An axle is needed to carry and turn one brush roller of a spa robot, with its gear and its outer wheel, at up to 0.41 N m in chlorinated water; it is pushed in from outside. Measured outwards from the robot's middle plane, its inner end runs in a plain bore of 5.2 mm diameter that ends at 3.8 mm, with another axle in the far half; the roller core sits from 4.2 to 73.8 mm, the gear's hub from 74.85 to 97.8 mm and the wheel's hub from 97.8 mm, all three with hexagon holes of 6.15 mm across flats. The wheel's hub ends its socket at 110 mm with a 2.4 mm wall, through which an M3 x 10 screw enters the axle and clamps wheel and gear inwards against a stop in the 1 mm gap beside the roller. Yearly need: 60,000.

Three parts with hexagon holes call for hexagon bar: 6 mm across flats, in stainless 316 because of the chlorides. The bar already has the driving shape, so it is sawn to length and only its ends and one groove are turned.

The inner end is a 5 mm journal, 3.8 mm long, with 0.2 mm of play in its bore. It stops 0.4 mm short of the middle plane, clear of the other axle.

A groove 0.8 mm wide and 5 mm in diameter lies in the gap beside the roller and takes an E-clip, the stop against which the screw clamps gear and wheel. Even at this neck, 0.41 N m gives only 16 x 410/(π x 5³) = 17 MPa in shear.

The hexagon ends at 109.4 mm, 0.6 mm short of the socket's floor, so that the screw clamps the hubs and not the axle's end. Tightening first takes up 0.2 mm of play at the clip, whose outer face comes to rest at 73.95 + 0.7 = 74.65 mm, while the gear's hub starts at 74.85 mm. That leaves 0.4 mm for the tolerances of the two moulded hubs, together 35 mm long. A hexagon 0.3 mm longer would leave only 0.1 mm, which can vanish in those tolerances, and gear and wheel would then stay loose. The axle's M3 thread is 9 mm deep for 10 - 2.4 - 0.4 = 7.2 mm of screw. Chamfered corners help the axle through the three holes.

CAD program (CadQuery, mm):

```python
"""Roller axle. Hexagon bar with a journal under z = 0, a clip groove and a tapped end. z points outwards, and z = 0 lies 4.2 mm from the robot's middle plane."""

import math
import cadquery as cq


def slope(angle):
    return math.tan(math.radians(angle))


LEAD_IN = 0.5
HEX_THREAD = (3, 2.5, 9, 11)
CORE_X = 4.2
HEX, HEX_END, SPIGOT_D, SPIGOT_L = 6, 109.4, 5, 3.8  # ends 0.6 short of the socket's floor, so that the screw clamps the hubs
CLIP_X, CLIP_THICK, CLIP_GROOVE, CLIP_SLOT = 74, 0.7, 5, 0.8  # E-clip DIN 6799 5


def turned(points):
    """A profile of (radius, height) revolved about the z axis."""
    return cq.Workplane("XZ").polyline(points).close().revolve(360, (0, 0), (0, 1))


def tapped_end(end, d, drill, thread, depth):
    """A countersunk blind thread in the end of a shaft."""
    r, point = drill / 2, drill / 2 * slope(31)
    return turned([(0, end), (d / 2 + 0.2, end), (d / 2, end - 0.2), (d / 2, end - thread), (r, end - thread), (r, end - depth), (0, end - depth - point)])


HEX_LONG = HEX_END - CORE_X
GROOVE_AT = CLIP_X - CORE_X - (CLIP_SLOT - CLIP_THICK) / 2

land, out = HEX / 2 - 0.2, HEX / 2 + 0.8
axle = (
    cq.Workplane("XY")
    .polygon(6, HEX / math.cos(math.radians(30)))
    .extrude(HEX_LONG)
    .intersect(turned([(0, 0), (land, 0), (out, out - land), (out, HEX_LONG - out + land), (land, HEX_LONG), (0, HEX_LONG)]))
    .union(turned([(0, 0), (SPIGOT_D / 2, 0), (SPIGOT_D / 2, LEAD_IN - SPIGOT_L), (SPIGOT_D / 2 - LEAD_IN, -SPIGOT_L), (0, -SPIGOT_L)]))
    .cut(turned([(CLIP_GROOVE / 2, GROOVE_AT), (HEX, GROOVE_AT), (HEX, GROOVE_AT + CLIP_SLOT), (CLIP_GROOVE / 2, GROOVE_AT + CLIP_SLOT)]))
    .cut(tapped_end(HEX_LONG, *HEX_THREAD))
)

result = axle
```
